We need the electrode that starts the clock in a time-of-flight mass spectrometer. A voltage pulse on it drives a slice of the ion beam downward through a mesh.

Dimensions are from the electrode's centre.

- It rests on four ceramic sleeves, 8 mm in outside diameter, at x ±26 and y ±26 mm. An M4 PEEK screw passes down through each, with its head on the electrode.
- The mesh lies parallel, 12 mm below, over an opening 46 mm across. The beam passes midway between.
- The face above the opening must be flat, conducting and unbroken.
- The pulse reaches 4 kV. One lead is welded to the edge at x negative.
- There is no load beyond its own weight and the screws' clamping.
- It works in high vacuum.
- Yearly need: 150.

An even push needs a flat, unbroken face parallel to the mesh, so this is a plain sheet with holes only at its corners. It is laser-cut from 1 mm stainless 316, which stays bright in vacuum and takes a spot-welded lead.

The sheet is 64 mm square. That covers the four sleeves with 2 mm to spare and reaches 9 mm past the mesh's opening on each side, which keeps the disturbed field at the edge away from most of the beam.

The 4.3 mm holes leave 0.15 mm round each M4 screw. The sleeves set the height, so the holes needn't fit closely.

One millimetre is thick enough. At 4 kV over 12 mm the field pulls with about 0.5 N/m², or 0.002 N on the whole sheet, and the sheet itself weighs only 0.3 N. The corners have a 4 mm radius, because a sharp corner concentrates the field.

The model, in CadQuery:

```python
"""Pusher plate."""

import cadquery as cq

ELECTRODE = 1

result = (
    cq.Workplane("XY")
    .rect(64, 64)
    .extrude(ELECTRODE)
    .edges("|Z")
    .fillet(4)
    .faces(">Z")
    .workplane(origin=(0, 0, ELECTRODE))
    .rect(52, 52, forConstruction=True)
    .vertices()
    .hole(4.3)
)
```
